Design the cover of a small desert robot. Datum: the middle of the paddle axle; x left, y rearward, z up, in mm.

- Chassis plate: top at z = 14.2, up to 100 wide, ending at y = 146. M3 screws reach 5 above it at (±44, 63) and (±38, 116).
- Electronics and leads: up to z = 68 between y = 18 and 88.
- Paddles: sweep everything outside x = ±69. Their 10 mm sleeves turn on the axle.
- Head: 56 wide, turns 45 degrees each way about y = -24, and needs an open front at least 80 wide.
- Two solar strips, 54 x 26 x 1.6, face the sky over the rear half. Their lead must not pull on its joints when the cover is lifted off.
- Seed store: up to 59 wide, from y = 94 to 129, under a lid that falls from z = 54 in front to 39 behind. The lid's upper side edges are bevelled, 2 wide and 1 high.
- Seed filler: an 18 mm neck ends at y = 112, z = 60, leaning 23 degrees rearward.

Full sun, 70 °C, blown sand. 20 a year.

One vaulted piece covers the electronics and the seed store. I print it in ASA, on end, so the vault rises as a wall instead of spanning as a roof. It stands on the flat face of its front band, which is 3.4 mm thick; most of the vault is about 2 mm. The band's chamfers leave a face only 1.4 mm wide on the bed, so it needs a brim.

The front opening is 98 mm wide. The skirt is 130 mm wide and clears the paddles by about 4 mm. The crown's inner face rises to 77 mm above the axle, which clears the leads. The pleated hem passes 7.5 mm from the axle's middle, which clears each sleeve by 2.5 mm; the 13 mm notch in the program lies below the hem and cuts nothing.

Four 8 mm posts stand on the plate and run out into the wall as ribs. Their 4 mm bores take M3 inserts.

The solar strips are bonded in seats with 0.5 mm of play, tipped 22.5 degrees rearward and 28 degrees to the sides. The seats clear the seed store's lid by only 0.8 mm, at its bevelled front corners; without the bevels they would touch it. Their lead is woven through two 3.4 mm eyes under the crown, which take any pull. A 19 mm hole opens over the filler. Two plain bands and a pleated one form the front.

The model, in CadQuery:

```python
"""Shell. It is modelled on the brief's datum; the result is then turned 13 degrees about the axle, tail up, to bring the front band square to y."""

import math
from itertools import accumulate
import cadquery as cq

CASE_H = 22.4
SHEET = 3
PLATE_Z = CASE_H / 2
PLATE_TOP = PLATE_Z + SHEET
PADDLE_X = 90
RIM_LEAN, SKIRT_RISE = 13, 20
BANDS = [[(23, 52.5, 10), (17, 52.5, 11)], [(18, 53, 12), (10, 53.5, 16.5)]]  # ahead of the axle, radius, height of the centre
BAND_WALL, BAND_FOOT, BAND_EDGE, TOE_D, TOE_X = 3.4, -1, 1, 3.4, 49.5
PLEATS = [(-11, 55.5, 73.5, 62, 2, 4), (-7, 55.5, 74, 62.5, 7, 3.5), (-2, 55.5, 75, 62.5, 9, 2), (8, 55.5, 76.5, 63.5, 7.5, 2), (13, 55.5, 77, 64, 12.5, 2),
          (24, 55.5, 78, 64, 10, 2), (31, 55, 78.3, 64.5, 17.5, 2), (41, 54.2, 78.4, 64.3, 17.3, 2)]  # y, half width, crown, hem x, hem z, wall
CARAPACE = [(41, 54.8, 79.1, 65.1, 17.3, 2.2), (55, 54.2, 78.8, 65, 17, 2), (73, 53, 76.5, 64.5, 16.5, 2.1), (93, 50, 70, 62, 16, 2.2), (111, 45.5, 62.5, 58.5, 15, 2.2),
            (127, 41, 55, 51.5, 14, 2.4), (140, 33, 44, 39.5, 13, 3.2), (149, 21, 29, 25, 12.5, 3.8)]
SHELL_END_T, AXLE_NOTCH_D = 2, 13
POSTS, POST_D, POST_H = [(44, 63), (38, 116)], 8, 5
INSERT_D, INSERT_L = 4, 5
SOLAR, SOLAR_AT, SOLAR_ROLL, SOLAR_SLOPE = (26, 54, 1.6), (24, 109, 55.5), 28, 22.5
SOLAR_RIM, SOLAR_FLOOR, SOLAR_LEAD_Y = 1.6, 2, -21
EYE_Y, EYE_Z, EYE_PITCH, EYE_D, EYE_T = 60, 72, 9, 3.4, 2  # the solar lead is woven through two eyes, which take its pull
METER_Y, POCKET_R, SEED_SWING = 118, 14, 70
POCKET_Y = POCKET_R * math.sin(math.radians(SEED_SWING / 2))
METER_H = 9
HOPPER_H, HOPPER_SLOPE, LID_T = 22.5, 23, 1.6
NECK_D = 18
NECK_H = 12
FILLER_Y = -12
SIDES = (-1, 1)


def arch(row, inset=0.0):
    """Points from hem to hem: an elliptic vault that flares into the skirt."""
    _, half, crown, hem_x, hem_z, _ = row
    rise = min(SKIRT_RISE, 0.4 * (crown - hem_z))
    tall = min(half, crown - hem_z - 0.45 * rise)
    points = [cq.Vector(half * math.sin(math.radians(a)), crown - tall * (1 - math.cos(math.radians(a)))) for a in range(0, 73, 18)]
    points += [cq.Vector(half + (hem_x - half) * out, hem_z + rise * up) for out, up in ((0.04, 0.68), (0.42, 0.33), (1, 0))]
    points = [cq.Vector(-p.x, p.y) for p in points[:0:-1]] + points
    legs = [(b - a).normalized() for a, b in zip(points, points[1:])]
    ways = [(a + b).normalized() for a, b in zip(legs[:1] + legs, legs + legs[-1:])]
    return [p + cq.Vector(way.y, -way.x) * inset for p, way in zip(points, ways)]


def arch_line(row, inset):
    """The arch in its place. Those in front lean back like the rim."""
    gauge = arch(PLEATS[-1])
    run = [0, *accumulate((b - a).Length for a, b in zip(gauge, gauge[1:]))]
    lean = math.tan(math.radians(RIM_LEAN)) * min(1, max(0, (93 - row[0]) / 90))
    return cq.Edge.makeSpline([cq.Vector(p.x, row[0] + lean * (p.y - 3), p.y) for p in arch(row, inset)], parameters=[s / run[-1] for s in run])


def wall_section(row):
    outer, inner = arch_line(row, 0), arch_line(row, row[5])
    return cq.Wire.assembleEdges([outer, cq.Edge.makeLine(outer.endPoint(), inner.endPoint()),
                                  inner, cq.Edge.makeLine(inner.startPoint(), outer.startPoint())])


def full_section(row, inset):
    line = arch_line(row, inset)
    return cq.Wire.assembleEdges([line, cq.Edge.makeLine(line.endPoint(), line.startPoint())])


def end_section(row):
    outer, inner = arch_line(row, 0), arch_line(row, row[5])
    corners = [outer.endPoint(), inner.endPoint(), inner.startPoint(), outer.startPoint()]
    return cq.Wire.assembleEdges([outer, *(cq.Edge.makeLine(a, b) for a, b in zip(corners, corners[1:]))])


def rim_plane(ahead):
    lean = math.radians(RIM_LEAN)
    normal = cq.Vector(0, -math.cos(lean), math.sin(lean))
    return cq.Plane(origin=normal * ahead, xDir=cq.Vector(1, 0, 0), normal=normal)


def band_section(ahead, radius, centre):
    band = cq.Workplane(rim_plane(ahead))
    for r in (radius, radius - BAND_WALL):
        band = (
            band.moveTo(-r, BAND_FOOT)
            .lineTo(-r, centre)
            .threePointArc((0, centre + r), (r, centre))
            .lineTo(r, BAND_FOOT)
        )
    for s in SIDES:
        band = band.moveTo(s * radius, BAND_FOOT).lineTo(s * (radius - BAND_WALL), BAND_FOOT)
    return band.wire().val()


def rounded_band(rings):
    band = cq.Workplane(obj=cq.Solid.makeLoft([band_section(*ring) for ring in rings]))
    front = band.faces(cq.selectors.DirectionMinMaxSelector(rim_plane(0).zDir))
    return front.edges().filter(lambda e: e.Length() > 2 * BAND_WALL).chamfer(BAND_EDGE)


def turn(axis, angle):
    return cq.Location(cq.Vector(0, 0, 0), cq.Vector(*axis), angle)


def solar_seat(side):
    """The top face of a solar strip."""
    x, y, z = SOLAR_AT
    return cq.Location(cq.Vector(side * x, y, z)) * turn((1, 0, 0), -SOLAR_SLOPE) * turn((0, 1, 0), side * SOLAR_ROLL) * turn((0, 0, 1), side * 4)


LID_PLANE = cq.Location(cq.Vector(0, -POCKET_Y, HOPPER_H)) * turn((1, 0, 0), -HOPPER_SLOPE)
HOPPER_AT = cq.Location(cq.Vector(0, METER_Y, PLATE_TOP + METER_H))
FILLER_AT = HOPPER_AT * LID_PLANE * cq.Location(cq.Vector(0, FILLER_Y + POCKET_Y, LID_T + NECK_H))

mid_wall = cq.Workplane(obj=cq.Solid.makeLoft([full_section(row, row[5] / 2) for row in CARAPACE]))
shell = cq.Workplane(obj=cq.Solid.makeLoft([wall_section(row) for row in CARAPACE]))
shell = shell.union(cq.Workplane(obj=cq.Solid.makeLoft([wall_section(row) for row in PLEATS], True)))
for band in reversed(BANDS):
    shell = shell.union(rounded_band(band))

# toes of the front band
toe = cq.Sketch().rect(TOE_D, TOE_D).vertices().fillet(1)
shell = shell.union(
    cq.Workplane(rim_plane(BANDS[0][0][0]))
    .pushPoints([(s * TOE_X, BAND_FOOT + TOE_D / 2) for s in SIDES])
    .placeSketch(toe)
    .extrude(-4)
)
shell = shell.union(cq.Workplane(obj=cq.Solid.extrudeLinear(end_section(CARAPACE[-1]), [], cq.Vector(0, SHELL_END_T, 0))))
shell = shell.cut(cq.Workplane("YZ").circle(AXLE_NOTCH_D / 2).extrude(PADDLE_X, both=True))

# the space under the wall, let down around the feet of the posts
post_room = mid_wall.union(
    cq.Workplane("XY", origin=(0, 0, PLATE_TOP - 1))
    .pushPoints([(s * x, y) for x, y in POSTS for s in SIDES])
    .rect(POST_D + 2, POST_D + 2)
    .extrude(POST_H + 1)
)
for x, y in POSTS:
    for s in SIDES:
        foot = cq.Workplane("XY", origin=(s * x, y, PLATE_TOP))
        rib = (  # the post runs out into the wall
            cq.Workplane("XY", origin=(s * (x + 12), y, PLATE_TOP + POST_H))
            .rect(24, POST_D)
            .extrude(60)
        )
        post = foot.circle(POST_D / 2).extrude(POST_H + 60).union(rib).intersect(post_room)
        shell = shell.union(post).cut(foot.circle(INSERT_D / 2).extrude(INSERT_L + 3))

for s in SIDES:
    seat = cq.Workplane(cq.Plane(solar_seat(s)))
    shell = (
        shell.union(seat.rect(SOLAR[0] + 2 * SOLAR_RIM, SOLAR[1] + 2 * SOLAR_RIM).extrude(-(SOLAR[2] + SOLAR_FLOOR)))
        .cut(seat.workplane(offset=-SOLAR[2]).rect(SOLAR[0] + 0.5, SOLAR[1] + 0.5).extrude(10))
        .cut(seat.moveTo(0, SOLAR_LEAD_Y).circle(4.5).extrude(-12))
    )

# strain relief under the crown
lug = (
    cq.Sketch()
    .push([(EYE_Y, EYE_Z + 4)])
    .rect(EYE_PITCH + 8, 16)
    .reset()
    .vertices()
    .fillet(4)
    .reset()
    .push([(EYE_Y + s * EYE_PITCH / 2, EYE_Z) for s in SIDES])
    .circle(EYE_D / 2, mode="s")
    .reset()
)
shell = shell.union(cq.Workplane("YZ").placeSketch(lug).extrude(EYE_T / 2, both=True).intersect(mid_wall))
shell = shell.cut(cq.Workplane(cq.Plane(FILLER_AT)).circle(NECK_D / 2 + 0.5).extrude(6, both=True))

# y square to the front band, on which it is printed
result = shell.rotate((0, 0, 0), (1, 0, 0), RIM_LEAN)
```
